- 100,000 a year of the belly cover for a 15 g indoor quadcopter that stands on legs at its rotors and will be dropped from 1.5 m.
- Datum: floor under the rotors' middle; x to the tail, y right, z up.
- Carries a 1.0 mm board, underside at z = 8.4, with a 9.0 mm wide bay in its nose and a 1.3 mm hole at (17.7, 2.4). The board crosses the rim: its arms at both sides within x = ±6.6, four 1.9 mm struts near x = -17.6 and 18.8, and a tongue at the tail from y = -0.4 to 2.6. The top cover meets it at z = 9.4 and must be located on it. Inside, the cover has a 1.3 mm socket above the board's hole, and front corners that fit round 1.2 mm pegs at (-19.05, ±4.8).
- Screws 1.2 x 6 mm, heads 2.1 mm, enter from below at (-11.55, ±5.7) and (17.0, ±4.8).
- Camera: housing 6.4 mm square, 3.0 to 5.4 mm behind a lens face at (-21.2, 0, 9.15), looking 6° down. Its barrel is 6.6 mm in diameter, and a 0.2 mm flex lies on the housing's back. It is lowered in from above.
- Reached from outside: charge socket 4.25 x 3.7 mm at (-10.2, 0), down to z = 3.7; switch knob at (11, 0), tip at z = 5.2, sliding along y; memory card 11 mm wide about x = 1.4, edge at y = -8.6, between z = 7.0 and 8.0.
- Keep 2 mm off the floor.

Everything here is reached from below, from above or through the rim, so the tray can be ABS moulded with a straight pull and no slides. Walls are 1.15 mm, and the lowest point is 3.15 mm above the floor.

Two cheeks at the nose do two jobs. Their inner faces guide the camera and their outer faces fit the board's bay, each with up to 0.1 mm of play. Two ribs between them form the camera's cradle. Three 1.2 mm pegs rise 1.4 mm above the seam to locate the cover; the tail peg passes through the board on its way.

Screw heads sink into 2.5 mm wells and bear on 1.1 mm of plastic. The charge port is 4.75 x 4.2 mm, 0.25 mm clear all round. A finger well of 6.6 x 10.8 mm gives access to the switch, and each side rim has a long opening, the left one giving access to the card.

CAD program (CadQuery, mm):

```python
"""Lower shell."""

import math
import cadquery as cq

BOARD_Z, BOARD_T = 8.4, 1.0
SEAM = BOARD_Z + BOARD_T            # the shells meet level with the board's upper face
DRAFT = 1.0
ARM_GAP = (13.5, 7.25)
STRUT_W, STRUT_ROOT_Y, STRUT_TIP_Y = 1.9, 6.6, 14.7
STRUT_X = {-1: (18.4, 19.6), 1: (19.7, 20.1)}       # outer edge of the end struts, at root and tip
BAY_Y = 4.5
TAIL_X = 19.4
TONGUE_Y = (-0.4, 2.6)
SCREWS = [(x, side * y) for x, y in ((-11.55, 5.7), (17.0, 4.8)) for side in (-1, 1)]
SCREW_CLEAR = 1.4
SCREW_Z = 7.3
TAIL_PEG = (17.7, 2.4)
NOSE_PEG = (-19.05, 4.8)
PEG_D = 1.2
PEG_H = 1.4
WALL = 1.15                         # thick enough for the melt to fill
LEAN = 0.03                         # the sides lean in from the seam, for draft
HULL = [(-23, 4.2, 4.6, 2.5), (-19, 7.1, 5.4, 2.6), (-14, 8.4, 5.9, 2.7), (-8, 8.9, 5.8, 2.9), (-3, 9.0, 4.8, 3.2),
        (2, 8.9, 4.45, 3.3), (8, 8.7, 4.35, 3.4), (14, 8.4, 3.65, 3.4), (22, 7.6, 2.1, 3.4)]
ENDS = [(-1, -21.93, 21.7), (1.5, -21.75, 20.9), (3, -21.25, 20.3), (4.5, -20.25, 19.5), (7, -17.0, 17.5)]
NOSE_R, TAIL_R, CORNER_R = 11.4, 30, 0.8
CARD_OPENING = [(-8.1, 10.4, 0), (-7.9, 4.75, 2), (-2.0, 6.1, 12), (7.75, 6.25, 0.2), (7.9, 10.4, 0)]
LUG_TOE_Y = {-1: 9.6, 1: 10.1}
GUSSET_ROOT_Y, LUG_W, LUG_H = 7.0, 1.3, 1.2
WELL_D = 2.5
WELL_WALL = 0.95
BELLY_X, BELLY_SIZE, BELLY_Z = -10.1, (6.8, 5.8), 3.15
BELLY_STRIP = [(-7.4, 10), (-6.0, 5.0, 1.5), (7.7, 5.0, 0.6), (7.7, 10)]      # the edge of the floor under the side openings
RIB_T, PLAY, BOARD_PLAY = 1.1, 0.1, 0.2     # round the camera, and round the board's routed edge
LENS_AT, LENS_TILT, LENS_OPENING_D = (-21.2, 0, 9.15), 6, 7.0
MOUNT_AT = 3.0
MOUNT_L = 2.4
MOUNT_W = 6.4
FLEX_T = 0.2
CRADLE_Y, CRADLE_X, LIP_H, BACK_H, CHEEK_H, LEAD_IN = 1.7, (-18.9, -14.5), 0.4, 1.6, 1.2, 0.5     # the camera's seat in the tray
CHARGE_AT, CHARGE_SIZE = (-10.2, 0), (4.25, 3.7)                        # two pins at 1.25 mm
SWITCH_AT = (11.0, 0)
FINGER_WELL_X, FINGER_WELL = 11.3, (6.6, 10.8, 3.2)


def between(rows, x):
    """The row at x, on curves that pass through the given rows and never overshoot them."""
    rates = [[(v - u) / (b[0] - a[0]) for u, v in zip(a, b)] for a, b in zip(rows, rows[1:])]
    slopes = [rates[0], *([2 * p * q / (p + q) if p * q > 0 else 0 for p, q in zip(a, b)] for a, b in zip(rates, rates[1:])), rates[-1]]
    k = min(max(sum(r[0] <= x for r in rows) - 1, 0), len(rows) - 2)
    h = rows[k + 1][0] - rows[k][0]
    t = (x - rows[k][0]) / h
    return [(1 + 2 * t) * (1 - t) ** 2 * a + t * (1 - t) ** 2 * h * p + t * t * (3 - 2 * t) * b + t * t * (t - 1) * h * q
            for a, b, p, q in zip(rows[k], rows[k + 1], slopes[k], slopes[k + 1])]


def steps(first, last, count):
    return [first + (last - first) * k / (count - 1) for k in range(count)]


def outline(corners, plane):
    """A closed wire through corners (u, v) or (u, v, radius) on a workplane; the first corner is sharp."""
    points = [cq.Vector(*c[:2]) for c in corners]
    path = plane.moveTo(points[0].x, points[0].y)
    for k in range(1, len(corners)):
        p, radius = points[k], corners[k][2] if len(corners[k]) > 2 else 0
        if not radius:
            path = path.lineTo(p.x, p.y)
            continue
        a, b = (points[k - 1] - p).normalized(), (points[(k + 1) % len(points)] - p).normalized()
        half = math.acos(a.dot(b)) / 2
        start, end = p + a * (radius / math.tan(half)), p + b * (radius / math.tan(half))
        middle = p + (a + b).normalized() * (radius / math.sin(half) - radius)
        path = path.lineTo(start.x, start.y).threePointArc((middle.x, middle.y), (end.x, end.y))
    return path.close()


def block(x, y, z):
    return cq.Workplane(origin=(x[0], y[0], z[0])).box(x[1] - x[0], y[1] - y[0], z[1] - z[0], centered=False)


def level(z):
    return cq.Workplane("XY", origin=(0, 0, z))


def rounded(width, height, radius):
    return cq.Sketch().rect(width, height).vertices().fillet(radius)


def hull_row(x, inset=0.0):
    """Half width, height and fullness of the tray at x, drawn in by inset."""
    (_, w, h, n), before, after = between(HULL, x), between(HULL, x - 0.5), between(HULL, x + 0.5)
    return w - inset * math.hypot(1, after[1] - before[1]), h - inset * math.hypot(1, after[2] - before[2]), n


def hull_point(w, h, n, angle):
    """y and height on a section, on the ray at that angle of its unit square."""
    reach = (abs(math.cos(angle)) ** n + abs(math.sin(angle)) ** n) ** (-1 / n)
    rise = h * reach * math.sin(angle)
    return (w - LEAN * rise) * reach * math.cos(angle), rise


def hull(inset=0.0):
    """The long body of the shell; an inset one runs on past the seam."""
    past, sections = 0.3 * bool(inset), []
    for x in steps(HULL[0][0], HULL[-1][0], 19):
        w, h, n = hull_row(x, inset)
        points = [cq.Vector(x, y, SEAM - (rise - past)) for y, rise in (hull_point(w, h + past, n, a) for a in steps(0, math.pi, 17))]
        ways = [cq.Vector(0, -LEAN, way) * (h * math.pi / 16) for way in (-1, 1)]
        curve = cq.Edge.makeSpline(points, tangents=ways, parameters=list(range(17)), scale=False)
        sections.append(cq.Wire.assembleEdges([curve, cq.Edge.makeLine(points[-1], points[0])]))
    return cq.Workplane(obj=cq.Solid.makeLoft(sections))


def ends(inset=0.0, reach=10):
    """What lies between the nose's dome and the sloping tail."""
    sections = []
    a, b = reach ** 2 / (2 * NOSE_R), reach ** 2 / (2 * TAIL_R)
    for rise in steps(ENDS[0][0], ENDS[-1][0], 9):
        (_, nose, tail), after = between(ENDS, rise), between(ENDS, rise + 0.1)
        nose, tail = nose + inset * math.hypot(1.05, (after[1] - nose) * 10), tail - inset * math.hypot(1, (after[2] - tail) * 10)
        sections.append(
            level(SEAM - rise)
            .moveTo(nose + a, reach)
            .bezier([(nose - a, 0), (nose + a, -reach)], includeCurrent=True)
            .lineTo(tail - b, -reach)
            .bezier([(tail + b, 0), (tail - b, reach)], includeCurrent=True)
            .close()
            .val()
        )
    return cq.Workplane(obj=cq.Solid.makeLoft(sections))


def strut_x(end, y):
    root, tip = STRUT_X[end]
    return root + (tip - root) * (y - STRUT_ROOT_Y) / (STRUT_TIP_Y - STRUT_ROOT_Y)


def lug(end):
    """The lug that lies under an end strut."""
    toe, root = LUG_TOE_Y[end], GUSSET_ROOT_Y - 1.5
    x = end * (strut_x(end, toe) - STRUT_W / 2)
    sizes = [(BOARD_Z, LUG_W, toe), (BOARD_Z - LUG_H, LUG_W - 0.1, toe - 0.5)]
    sections = [outline([(x - t / 2, root), (x + t / 2, root), (x + t / 2, y, 0.15), (x - t / 2, y, 0.15)], level(z)).val() for z, t, y in sizes]
    return cq.Workplane(obj=cq.Solid.makeLoft(sections, True))


def post(x, y, d, z, height, taper, way):
    """A round post that is joined to the wall along way, and widens by taper from z."""
    sections = []
    for rise in (0, height):
        r = d / 2 + abs(rise) * math.tan(math.radians(taper))
        sections.append(
            cq.Workplane(cq.Plane((x, y, z + rise), way, (0, 0, 1)))
            .moveTo(0, r)
            .threePointArc((-r, 0), (0, -r))
            .lineTo(6, -r)
            .lineTo(6, r)
            .close()
            .val()
        )
    return cq.Workplane(obj=cq.Solid.makeLoft(sections, True))


def to_wall(x, y):
    return (0, math.copysign(1, y), 0) if x < 0 else (1, 0, 0)


def camera_point(along, up):
    """x and z of a point on the camera, along its axis from the lens face and above that axis."""
    c, s = math.cos(math.radians(LENS_TILT)), math.sin(math.radians(LENS_TILT))
    return LENS_AT[0] + along * c - up * s, LENS_AT[2] + along * s + up * c


def fin(corners, y, root_z, free_z):
    """A rib along x at y, through corners (x, z), drafted from its root to its free edge."""
    lean = abs(root_z - free_z) * math.tan(math.radians(DRAFT / 2))
    wedge = outline([(y - RIB_T / 2, free_z), (y + RIB_T / 2, free_z), (y + RIB_T / 2 + lean, root_z), (y - RIB_T / 2 - lean, root_z)],
                    cq.Workplane("YZ", origin=(-30, 0, 0))).extrude(60)
    return outline(corners, cq.Workplane("XZ", origin=(0, y + 1, 0))).extrude(2).intersect(wedge)


def peg(x, y, root_z):
    top, r = SEAM + PEG_H, PEG_D / 2
    corners = [(0, root_z), (r + (SEAM - root_z) * math.tan(math.radians(DRAFT / 2)), root_z), (r, SEAM), (r - 0.01, top - 0.6), (r - 0.25, top), (0, top)]
    return cq.Workplane("XZ").polyline(corners).close().revolve(360, (0, 0), (0, 1)).translate((x, y, 0))


def nose_guide():
    """A nose peg, and the cheek that leads the camera in and holds the board by its bay."""
    inner, top, foot = MOUNT_W / 2 + PLAY, SEAM + CHEEK_H, BELLY_Z
    outer, back = BAY_Y - PLAY, camera_point(MOUNT_AT + MOUNT_L, -MOUNT_W / 2)[0]
    lean = (top - foot) * math.tan(math.radians(DRAFT / 2))
    cheek = outline([(inner - lean, foot), (outer + lean, foot), (outer, top - LEAD_IN), (outer - 0.2, top), (inner + LEAD_IN, top), (inner, top - 2 * LEAD_IN)],
                    cq.Workplane("YZ", origin=(-30, 0, 0))).extrude(30)
    profile = outline([(NOSE_PEG[0] - 0.3, foot), (NOSE_PEG[0] - 0.2, top), (back - 0.4, top, 0.4), (back - 0.3, foot)],
                      cq.Workplane("XZ", origin=(0, 10, 0))).extrude(10)
    return cheek.intersect(profile).union(peg(*NOSE_PEG, foot))


# the tray as one plain solid, with its tail corners rounded
skin = (
    hull()
    .intersect(ends())
    .edges()
    .filter(lambda e: e.BoundingBox().zlen > 1 and e.BoundingBox().xmin > 10)
    .fillet(CORNER_R)
)

# the tray with its belly pad, lugs, screw wells and ports, before it is hollowed
belly = cq.Workplane(origin=(BELLY_X, 0, BELLY_Z)).placeSketch(rounded(*BELLY_SIZE, 2.2)).extrude(1.2, taper=-35)
shell = skin.union(belly)
for end in (-1, 1):
    shell = shell.union(lug(end)).union(lug(end).mirror("XZ"))
for x, y in SCREWS:
    shell = shell.cut(post(x, y, WELL_D, SCREW_Z, -5, DRAFT, to_wall(x, y)))
charge_port = (                                     # port of the charge socket
    cq.Workplane(origin=(*CHARGE_AT, BELLY_Z - 1))
    .placeSketch(rounded(CHARGE_SIZE[0] + 0.5, CHARGE_SIZE[1] + 0.5, 0.3))
    .extrude(5)
)
finger_well = cq.Workplane(origin=(FINGER_WELL_X, SWITCH_AT[1], BELLY_Z - 1)).placeSketch(rounded(*FINGER_WELL)).extrude(5)
shell = shell.cut(charge_port).cut(finger_well)

# the tray's hollow, round its screw bosses, the guides and the camera's cradle
front, back = camera_point(MOUNT_AT - PLAY, -MOUNT_W / 2), camera_point(MOUNT_AT + MOUNT_L + FLEX_T + PLAY, -MOUNT_W / 2)
lip, stop = front[1] + LIP_H, back[1] + BACK_H
cradle = [(CRADLE_X[0], 3), (CRADLE_X[0] + 0.05, lip), (front[0] - 0.2, lip), front, back, (back[0] + 0.02, stop - 2 * LEAD_IN),
          (back[0] + LEAD_IN, stop), (CRADLE_X[1] + 0.3, stop), (CRADLE_X[1] + 0.4, 3)]
guide = nose_guide()
hollow = hull(WALL).intersect(ends(WALL))
for x, y in SCREWS:
    hollow = hollow.cut(post(x, y, WELL_D + 2 * WELL_WALL, BOARD_Z, -6, DRAFT, to_wall(x, y)))
hollow = hollow.cut(post(*TAIL_PEG, PEG_D + 0.6, BOARD_Z, -6, DRAFT, to_wall(*TAIL_PEG)))
for rib in (fin(cradle, CRADLE_Y, 3, SEAM), guide):
    hollow = hollow.cut(rib).cut(rib.mirror("XZ"))
hollow = hollow.union(level(SCREW_Z).pushPoints(SCREWS).circle(SCREW_CLEAR / 2).extrude(BOARD_Z - SCREW_Z))

# the rebate for the board's long edges
gap_x, gap_y = ARM_GAP
edge = [(STRUT_W - STRUT_X[-1][0], STRUT_ROOT_Y), (-gap_x, gap_y), (gap_x, gap_y), (STRUT_X[1][0] - STRUT_W, STRUT_ROOT_Y)]
rebate = [(x, side * (y + BOARD_PLAY)) for side in (1, -1) for x, y in edge[::side]]
hollow = hollow.union(level(BOARD_Z).polyline(rebate).close().extrude(BOARD_T + 0.3))
shell = shell.cut(hollow)

# what is cut out of the rim: the lens opening, the side openings, and the notches for struts and tongue
r = LENS_OPENING_D / 2
lens_opening = (
    cq.Workplane("YZ", origin=(-24, 0, LENS_AT[2]))
    .moveTo(-r, 0)
    .threePointArc((0, -r), (r, 0))
    .lineTo(r, 1)
    .lineTo(-r, 1)
    .close()
    .extrude(5)
)
shell = shell.cut(lens_opening).cut(outline(CARD_OPENING, cq.Workplane("XZ", origin=(0, 12, 0))).extrude(24))
notches = [
    level(BOARD_Z)
    .polyline([(end * (strut_x(end, y) + shift), y) for y, shift in (
        (BAY_Y - BOARD_PLAY, BOARD_PLAY), (11, BOARD_PLAY), (11, -STRUT_W - BOARD_PLAY), (BAY_Y - BOARD_PLAY, -STRUT_W - BOARD_PLAY))])
    .close()
    .extrude(2)
    for end in (-1, 1)
]
notches.append(block((TAIL_X, 23), (STRUT_ROOT_Y - 0.5, 11), (BOARD_Z, SEAM + 1)))       # the corner behind the strut would be too thin to fill
notches.append(outline(BELLY_STRIP, level(BELLY_Z)).extrude(7))
for notch in notches:
    shell = shell.cut(notch).cut(notch.mirror("XZ"))
shell = shell.cut(block((18, 23), (TONGUE_Y[0] - BOARD_PLAY, TONGUE_Y[1] + BOARD_PLAY), (BOARD_Z - PLAY, SEAM + 1)))

# the tops of the pegs and cheeks, which stand above the tray's seam
guide_top = guide.intersect(block((-30, 0), (0, 10), (BOARD_Z - 0.5, SEAM + 5)))
shell = shell.union(guide_top).union(guide_top.mirror("XZ")).union(peg(*TAIL_PEG, BOARD_Z - 0.5))

result = shell
```
